An air-line socket is unlocked by drawing back its outer grip, often with oily fingers. This part also locks six 4.5 mm balls centred 4.6 mm behind the socket's nose, the datum: it must hold them inside a 20.3 mm circle when locked, and let them out to 22.4 mm when drawn back. It slides on a 20 mm body, and its forward stop is that body's 21.6 mm flange, whose rear edge is at 2 mm. Behind, it runs over a 24 mm skirt that starts at 19 mm and whose front face is the rear stop; a hexagon at 37 mm must stay clear. A 22.1 mm spring of 1.2 mm wire pushes it forward from that face, 7.3 mm long when the socket is ready for a plug. The balls then rest on a 13 mm ring and hold this part back. The stroke is about 4.2 mm. Balls load it outward under a plug pull of 360 N, and a hand may pull with 200 N. Keep it under 30 mm across; 50,000 are needed yearly.

Balls bearing on small spots would dent a soft sleeve, so this is free-cutting steel, case-hardened to 58 HRC and plated black zinc.

- The 20.3 mm land is cylindrical, so the balls push it outward but not along. A 45° ramp leads forward to the 22.4 mm recess; it drives the balls in, and then stops on the flange.
- Behind the land, a 22.9 mm chamber holds the spring. A 24.3 mm bore runs over the skirt, and the step between the two is the rear stop.
- At 26.5 mm outside and 31 mm long, the sleeve ends at 34.5 mm when drawn back, clear of the hexagon.
- Two diamond-knurled bands, 0.3 mm deep, and a 24.5 mm finger groove give grip.

The wall is 0.8 mm under the rear knurl and under the rear end of the groove. The knurl is therefore rolled while the bar is still solid, and the bores follow.

The model, in CadQuery:

```python
"""Sleeve. Diamond knurl on both bands: one slice of the blank is knurled, and its skin is patterned all round.

z runs back from the sleeve's front face, which is SLEEVE_AT behind the nose when the socket is ready for a plug.
"""

from math import radians, sqrt, tan
import cadquery as cq

LOOSE = 0.3
EDGE = 0.2
PLUG_D = 13
CAGE_D = 20
BALL_AT = 4.6
BALL_D = 4.5
SLEEVE_D, SLEEVE_L, SLEEVE_AT = 26.5, 31, 3
SLEEVE_ROUND, SLEEVE_CHAMFER, RECESS_D = 1, 0.5, 22.4
GROOVE_D, GROOVE_FROM, GROOVE_TO, GROOVE_FLANK, GROOVE_FILLET = 24.5, 4.7, 9.6, 0.6, 0.5
KNURL_STARTS, KNURL_PITCH, KNURL_DEPTH, KNURL_ROOT = 60, 1.4, 0.3, 0.1  # pitch and root along the axis
LAND_D, LAND_TO = CAGE_D + LOOSE, 8.7  # the hard, greased land locks the balls
CHAMBER_D, SLEEVE_BORE, SLEEVE_PULL = 22.9, 24.3, 0.5
REAR_AT = 19
RING_D = PLUG_D
BALL_R = (RING_D + BALL_D) / 2
LAND_FROM = BALL_AT + BALL_R + BALL_D / sqrt(2) - LAND_D / 2 - SLEEVE_AT  # the 45 degree ramp bears on the balls
INNER, OUTER = cq.selectors.RadiusNthSelector(0), cq.selectors.RadiusNthSelector(-1)


def half_section(*corners):
    """Sketches the outline of a turned piece from (diameter, z) corners."""
    return cq.Workplane("XZ").polyline([(d / 2, z) for d, z in corners]).close()


def rise(large_d, small_d, angle):
    """Length of a cone between two diameters, at an angle to the end face."""
    return (large_d - small_d) / 2 * tan(radians(angle))


def sleeve_blank():
    step_at = REAR_AT - SLEEVE_PULL - SLEEVE_AT
    finger_groove = (
        half_section((GROOVE_D, GROOVE_FROM), (SLEEVE_D, GROOVE_FROM - GROOVE_FLANK),
                     (SLEEVE_D, GROOVE_TO + GROOVE_FLANK), (GROOVE_D, GROOVE_TO))
        .revolve(360, (0, 0, 0), (0, 1, 0))
        .edges(INNER).fillet(GROOVE_FILLET)
    )
    return (
        half_section((RECESS_D, 0), (SLEEVE_D, 0), (SLEEVE_D, SLEEVE_L),
                     (SLEEVE_BORE, SLEEVE_L), (SLEEVE_BORE, step_at),  # its step stops on the rear body
                     (CHAMBER_D, step_at), (CHAMBER_D, LAND_TO),  # spring chamber
                     (LAND_D, LAND_TO), (LAND_D, LAND_FROM),
                     (RECESS_D, LAND_FROM - rise(RECESS_D, LAND_D, 45)))
        .revolve(360, (0, 0, 0), (0, 1, 0))
        .cut(finger_groove)
        .faces("<Z").edges(OUTER).fillet(SLEEVE_ROUND)
        .faces(">Z").edges(OUTER).chamfer(SLEEVE_CHAMFER)
        .faces("<Z").edges(INNER).chamfer(EDGE)
        .faces(">Z").edges(INNER).chamfer(EDGE)
        .rotate((0, 0, 0), (0, 0, 1), 180)  # keeps the seams out of the slice
    )


root, step, row = SLEEVE_D / 2 - KNURL_DEPTH, 360 / KNURL_STARTS, KNURL_PITCH / 2
side = (KNURL_PITCH - KNURL_ROOT) / sqrt(2)
diamond = (  # a square pyramid on the root diameter
    cq.Workplane("XY")
    .wedge(side, side / 2, side, *[side / 2] * 4, centered=(True, False, True))
    .rotate((0, 0, 0), (0, 0, 1), -90)
    .rotate((0, 0, 0), (1, 0, 0), 45)
    .translate((sqrt(root**2 - row**2), 0, 0))
    .val()
)
diamonds = (
    cq.Workplane("XY")
    .pushPoints([cq.Location((0, 0, i * row), (0, 0, j * step / 2))
                 for i in range(round(SLEEVE_L / row) + 1) for j in range(3) if (i + j) % 2])
    .eachpoint(lambda loc: diamond.moved(loc))
)
slice_room = cq.Workplane("XY").cylinder(SLEEVE_L, SLEEVE_D, angle=step, centered=(True, True, False))
knurled = (
    cq.Workplane("XY")
    .circle(root).extrude(SLEEVE_L)
    .rotate((0, 0, 0), (0, 0, 1), 180)
    .union(diamonds)
    .intersect(slice_room)
    .intersect(sleeve_blank())
)
skin = sorted(knurled.faces().vals(), key=lambda face: face.Area())[:-2]  # all but the two cut sides

turns = [cq.Location((0, 0, 0), (0, 0, 1), i * step) for i in range(KNURL_STARTS)]
shell = cq.Shell.makeShell([face.moved(turn) for turn in turns for face in skin])
result = cq.Workplane(obj=cq.Solid.makeSolid(shell))
```
